- The bracket links a gimbal's pitch motor to the camera tray. The camera's side stands flat against it, so nothing may project from that face.
- Datum: pitch axis, y towards the tray.
- Motor, on the back: four M2 threads on a 9 mm square; 2 mm dowels, 0.9 mm out, at x ±9, y −3.
- Tray, on the camera's side: a 25 × 4 mm end from y 19.5 to 23.5, with M2 threads at x ±8.5 and dowels 0.9 mm out at x ±5, all at y 21.5.
- Three 0.8 mm leads come from the motor's rim about y 13 and must reach the hollow shaft on the axis.
- Landing: 10 N along y, 30.5 mm from the bracket's mid-plane.
- It swings with the camera, so mass counts. 1,500 a year, used outdoors.

A flat camera face means that screws and leads must disappear into the plate. With 2 mm of thickness, a 90° countersink 4.6 mm wide swallows an M2 head. A 3.2 mm slot holds three 0.8 mm leads side by side below the surface. It joins a 12 mm window, where the leads arrive, to a 6 mm hole over the shaft.

The window leaves the weakest section, two strips of 4 mm. A landing bends them with 10 × 30.5 = 305 N mm, so the stress is 305/(8 × 2²/6) = 57 MPa. 6061-T6 has ample reserve.

The motor's end is a 25 mm disc, and the tray's end widens from 20 to 25 mm to back the whole tray. Blind seats, 2.05 mm wide and 1 mm deep, take the dowels from both sides.

Laser cutting gives the outline, window and slot in one pass; countersinks and seats are drilled. Anodising protects it.

The model, in build123d:

```python
"""Tray bracket. Its underside is the camera's side stop: screws and leads lie below that face."""

from build123d import *

M2_CLEAR = 2.4
SINK_D = 4.6
DRILL_POINT = 0.3  # of a 118 degree drill, in diameters
DOWEL_SPAN = 10
DOWEL_SLIP = 2.05
DOWEL_SLIP_L = 1
MOTOR_DOWELS = ((-9, -3), (9, -3))  # off the middle, so that a link fits one way only
ARM_T = 4
FLARE_R = 2
LINK_T, DISC_D, LINK_W, LINK_END_W, LINK_CORNER_R = 2, 25, 20, 25, 0.6
LINK_WINDOW_W, LINK_WINDOW_FROM, LINK_WINDOW_R, LEAD_HOLE = 12, 8.5, 1.5, 6
LEAD_SLOT_W = 3.2  # the pitch motor's leads lie in the bracket, under its face
BRACKET_L, BRACKET_FLARE, BRACKET_WINDOW_TO = 23.5, (14, 17), 19.5
TRAY_SCREW_SPAN = 17
BOLT_SQUARE = 9
FROM_Y = (Align.CENTER, Align.MIN)


def row(count, pitch, centre=0):
    return [centre + (k - (count - 1) / 2) * pitch for k in range(count)]


def turned(*profile):
    """The half section (radius, z) of a round piece."""
    with BuildSketch(Plane.XZ) as section:
        with BuildLine():
            Polyline(*profile, close=True)
        make_face()
    return section.sketch


def mirrored(*half):
    """An outline that is symmetric about y, from the corners on its right."""
    return [*half, *((-x, y) for x, y in reversed(half))]


def drilled(diameter, depth):
    """A blind hole that goes down from z = 0 and ends in the drill's point."""
    with BuildPart() as hole:
        revolve(turned((0, 0), (diameter / 2, 0), (diameter / 2, -depth), (0, -depth - DRILL_POINT * diameter)), Axis.Z)
    return hole.part


def motor_link(length, flare, window_to, screw_span, slot=0):
    """A disc for the motor's base, a window and a hole for its leads, and a wide end that the next link butts on."""
    with BuildPart() as link:
        with BuildSketch() as outline:
            Polygon(*mirrored((LINK_W / 2, 0), (LINK_W / 2, flare[0]), (LINK_END_W / 2, flare[1]), (LINK_END_W / 2, length)), align=None)
            Circle(DISC_D / 2)
            fillet([v for v in outline.vertices() if 1 < v.Y < length - 1], FLARE_R)
            fillet(outline.vertices().group_by(Axis.Y)[-1], LINK_CORNER_R)
            with Locations((0, LINK_WINDOW_FROM)):
                RectangleRounded(LINK_WINDOW_W, window_to - LINK_WINDOW_FROM, LINK_WINDOW_R, align=FROM_Y, mode=Mode.SUBTRACT)
            Circle(LEAD_HOLE / 2, mode=Mode.SUBTRACT)
            if slot:
                Rectangle(slot, window_to, align=FROM_Y, mode=Mode.SUBTRACT)
                fillet([v for v in outline.vertices() if abs(v.X) < slot and 0 < v.Y < window_to - 1], LINK_CORNER_R)
        extrude(amount=LINK_T)
        with GridLocations(BOLT_SQUARE, BOLT_SQUARE, 2, 2):
            Hole(M2_CLEAR / 2)
        with Locations(*((x, length - ARM_T / 2) for x in row(2, screw_span))):
            Hole(M2_CLEAR / 2)
        with Locations(*link_dowel_holes(length)):
            add(drilled(DOWEL_SLIP, DOWEL_SLIP_L), mode=Mode.SUBTRACT)
    return link.part


def link_dowel_holes(length):
    """Two in the top for the motor's dowels, and two in the underside for those of the next link."""
    return [*(Pos(x, y, LINK_T) for x, y in MOTOR_DOWELS), *(Pos(x, length - ARM_T / 2) * Rot(180, 0, 0) for x in row(2, DOWEL_SPAN))]


link = motor_link(BRACKET_L, BRACKET_FLARE, BRACKET_WINDOW_TO, TRAY_SCREW_SPAN, LEAD_SLOT_W)
with BuildPart() as bracket:
    add(link)
    with Locations(Rot(180, 0, 0)):
        with GridLocations(BOLT_SQUARE, BOLT_SQUARE, 2, 2):
            CounterSinkHole(M2_CLEAR / 2, SINK_D / 2, counter_sink_angle=90)

result = bracket.part
```
